A robot arm's balancing springs work in an iron can whose rear end needs closing against dust and splashes. The can's end face is 278 mm across with a 241 mm bore, and has eight M8 threads, 16 mm deep, equally spaced on a 257 mm circle. At the end of its stroke the piston stops 9 mm inside that face, while the rod and nut at its centre, within a 60 mm circle, stand up to 5 mm out of it. Off the robot, where the closure is fitted, all of these come 4 mm further back, until the rod's eye rests on the bush at the can's other end. The springs bear on that other end and push the piston toward this one with 24 kN. The rod holds it back as long as its eye and nut are on, so no spring force reaches this closure. Build 3,000 a year.

With no spring force to carry, the lid can be light. I choose A356, gravity die-cast: 3,000 a year suits a metal mould, and only the joint face, its spigot and the screw seats and holes then need machining.

A spigot of 240.9 mm centres it in the bore. It reaches in just 4 mm, which leaves 5 mm to the piston on the robot and 1 mm off it. Inside the spigot the lid is dished 11 mm deep, so the protruding rod end clears it by 6 mm on the robot and 2 mm off it, and the middle is an even 9 mm thick.

The rim is 20 mm high overall. Each screw has a 15 mm seat cut down to 9 mm of metal, so an M8 x 20 still finds 11 mm of thread. The outer edge is rounded at 17 mm. The sprue sits on the face that is turned anyway: it is sawn off first, and the turning takes away its stub.

The part in build123d (millimetres):

```python
"""Balancer lid."""

import math
from collections import namedtuple
from build123d import *

LEAD_IN = 0.5
CLEARANCE = {4: 4.5, 5: 5.5, 6: 6.6, 8: 9, 10: 11, 12: 13.5, 16: 17.5, 20: 22}
CAN_REAR_D = 278
CAN_BORE = 236
LID_T, LID_RIM, LID_PILOT, LID_SPIGOT = 20, 9, 241, 4


def up(z):
    return Pos(0, 0, z)


def polar(r, angle):
    return r * math.cos(math.radians(angle)), r * math.sin(math.radians(angle))


def circle(count, d, start=0):
    return [polar(d / 2, start + 360 * k / count) for k in range(count)]


def spots(place, pattern):
    return [place * Pos(x, y) for x, y in pattern]


HERE = Location()
Drilled = namedtuple("Drilled", "place d depth tap thread ream", defaults=(0, 0, 0))  # place: the mouth, z out of the metal
Seat = namedtuple("Seat", "place d height cored fits lead", defaults=(0, False, LEAD_IN))  # a round machined face or bore; place: its floor; one that fits has a lead-in


def clear(places, size, depth):
    return [Drilled(p, CLEARANCE[size], depth) for p in places]


def outline(points):
    """A face through (x, y) corners; a third number rounds that corner."""
    face = Face(Wire.make_polygon([p[:2] for p in points]))
    for x, y, *radius in points:
        if radius and radius[0]:
            face = face.fillet_2d(radius[0], [face.vertices().sort_by_distance((x, y, 0))[0]])
    return face if face.normal_at().Z > 0 else -face


def rod(d, z0, z1, place=HERE):
    return place * Solid.make_cylinder(d / 2, z1 - z0, Plane((0, 0, z0)))


def spun(points, place=HERE):
    """A solid of revolution through (diameter, z) corners."""
    return place * Solid.revolve(Plane.XZ * outline([(d / 2, *rest) for d, *rest in points]), 360, Axis.Z)


def cut(*solids):
    add(list(solids), mode=Mode.SUBTRACT)


def drill(holes):
    """Drilled holes with their points; threads stand at the major diameter."""
    tools = []
    for h in holes:
        d = h.ream or h.d
        mouth = [(h.tap, 0), (h.tap, -h.thread), (d, -h.thread)] if h.tap else [(d, 0)]
        shank = [(d, -h.depth)] if h.depth > h.thread else []
        tools.append(spun([(0, 0), *mouth, *shank, (0, -h.depth - 0.3 * h.d)], h.place))
    cut(*tools)


def machine(seats):
    for seat in seats:
        d, top, lead = seat.d, seat.height, seat.lead
        if not seat.fits:
            cut(rod(d, 0, top, seat.place))
        elif top:
            cut(spun([(0, 0), (d, 0), (d, top - lead), (d + 2 * lead, top), (0, top)], seat.place))
        else:
            cut(spun([(0, -2 * lead), (d - 2 * lead, -2 * lead), (d + 2 * lead, 0), (0, 0)], seat.place))


LID_SCREWS = circle(8, 257, 22.5)
LID_SEATS = [Seat(p, 15, LID_T - LID_RIM) for p in spots(up(LID_RIM), LID_SCREWS)]
LID_HOLES = clear(spots(up(LID_RIM), LID_SCREWS), 8, LID_RIM + 1)


def lid_form(stock=0):
    """The dished lid; with stock, as cast."""
    pilot, lip = LID_PILOT - 0.1 + 2 * stock, -LID_SPIGOT - stock
    return spun([(0, LID_T - 9), (CAN_BORE - 20, LID_T - 9, 6), (CAN_BORE - 16, lip), (pilot, lip), (pilot + 0.2 * stock, -stock),
                 (CAN_REAR_D + 0.1 * stock, -stock), (CAN_REAR_D - 2, LID_T, 17), (0, LID_T)])


casting = lid_form()
seats = LID_SEATS
holes = LID_HOLES

with BuildPart() as piece:
    add(casting)
    machine(seats)
    drill(holes)

result = piece.part
```
